- Connects a crank under a gait trainer's hip cover to a lug at the knee, and bends the knee as the crank turns.
- Datum: the crank pin's axis, with the line from it to the lug pin. The pins are parallel and 406 mm apart.
- Both pins are 20 mm. Each runs in a flanged bush, 23 mm outside, pressed into the link. Beside the link on the crank pin runs another rod, which leaves 10.3 mm for the link itself.
- In the link's own plane lies an ear of 13 mm radius. In the home position its centre is 77 mm along the line and 32 mm behind it. Fingers need 25 mm between the two.
- Tension or compression up to 6.8 kN.
- Left and right legs use the same part, with the bushes pressed in from opposite faces. 600 a year.

A straight bar 26 mm wide would pass the ear at 32 - 13 - 13 = 6 mm. So the link bows forward over its first 140 mm, by 21 mm at the ear, which leaves 27 mm. Below the bow it is straight.

The bow turns a plain pull into bending: 6.8 kN × 21 mm / 1,127 mm³ = 127 MPa in a straight bar. At the inside of the 50 mm bend it is 1.21 times as much, 154 MPa, plus 26 MPa of direct stress. The 180 MPa is 2.0 times under the yield of S355. In compression the 10 mm thickness would buckle sideways only at about 27 kN.

The outline is laser-cut from 10 mm plate, so the bow costs no bending step. The eyes have an 18 mm radius, 6.5 mm of steel round the bushes. They are reamed to 23 mm and countersunk by 0.5 mm on both faces. A bush can then be started from either side, so the same link serves the other leg.

The model, in CadQuery:

```python
"""Knee link. Its eyes have a lead-in on both faces, so that it serves either leg."""

import math
import cadquery as cq

LEAD_IN = 0.5
KNEE = cq.Vector(0, 245, 620)
CRANK = cq.Vector(0, 152, 1027)
THROW, CRANK_ANGLE = 29, 22
CRANK_PIN = CRANK + cq.Vector(0, math.cos(math.radians(CRANK_ANGLE)), math.sin(math.radians(CRANK_ANGLE))) * THROW
LUG_PIN = KNEE + cq.Vector(0, -54, 12)
LINK_L = (LUG_PIN - CRANK_PIN).Length
PIN_D = 12
LARGE_PIN_D = 20
BUSH_WALL = {PIN_D: 1, LARGE_PIN_D: 1.5}  # dry bushes to ISO 3547, wall and flange
BUSH_SEAT = {pin: pin + 2 * wall for pin, wall in BUSH_WALL.items()}
LINK_T = 10
LINK_W = 26
LINK_EYE = 18
LINK_BOW, LINK_BOW_AT, LINK_BOW_END, LINK_BOW_R = 24, 80, 140, 50  # inside the cover it bows forward, and stays 25 mm from the thigh's ear


def strip(corners, radii, width, thickness):
    """A flat strip with bends, from the corners and radii of its middle line."""
    points = [cq.Vector(*p) for p in corners]
    ways = [(b - a).normalized() for a, b in zip(points, points[1:])]
    lefts = [cq.Vector(-w.y, w.x, 0) for w in ways]
    mitres = [lefts[0], *((a + b) * (1 / (1 + a.dot(b))) for a, b in zip(lefts, lefts[1:])), lefts[-1]]
    hands = [math.copysign(1, a.cross(b).z) for a, b in zip(ways, ways[1:])]
    faces = {off: [(p + m * off).toTuple()[:2] for p, m in zip(points, mitres)] for off in (width / 2, -width / 2)}
    left, right = faces.values()
    body = cq.Workplane("XY").polyline(left + right[::-1]).close().extrude(thickness)
    for off, line in faces.items():
        for (x, y), r, hand in zip(line[1:-1], radii, hands):
            corner = cq.selectors.NearestToPointSelector((x, y, thickness / 2))
            body = body.edges("|Z").edges(corner).fillet(r - hand * off)
    return body


def seats(body, plane, places, diameter, depth):
    """Holes that are reamed to H7, with a lead-in."""
    return body.copyWorkplane(plane).pushPoints(places).cskHole(diameter, diameter + 2 * LEAD_IN, 90, depth)


eyes = (0, LINK_L)
bar = strip(
    [(0, 0), (LINK_BOW_AT, -LINK_BOW), (LINK_BOW_END, 0), (LINK_L, 0)], [LINK_BOW_R] * 2, LINK_W, LINK_T
).union(cq.Workplane("XY").pushPoints([(x, 0) for x in eyes]).circle(LINK_EYE).extrude(LINK_T))
bar = (
    bar.edges("|Z")
    .filter(lambda e: abs(e.Center().y) > 1 and not LINK_EYE < e.Center().x < LINK_L - LINK_EYE)
    .fillet(LINK_W)
)
bar = seats(bar, cq.Workplane("XY", origin=(0, 0, LINK_T)), [(x, 0) for x in eyes], BUSH_SEAT[LARGE_PIN_D], LINK_T / 2)
bar = seats(bar, cq.Workplane("YX"), [(0, x) for x in eyes], BUSH_SEAT[LARGE_PIN_D], LINK_T / 2)

result = bar
```
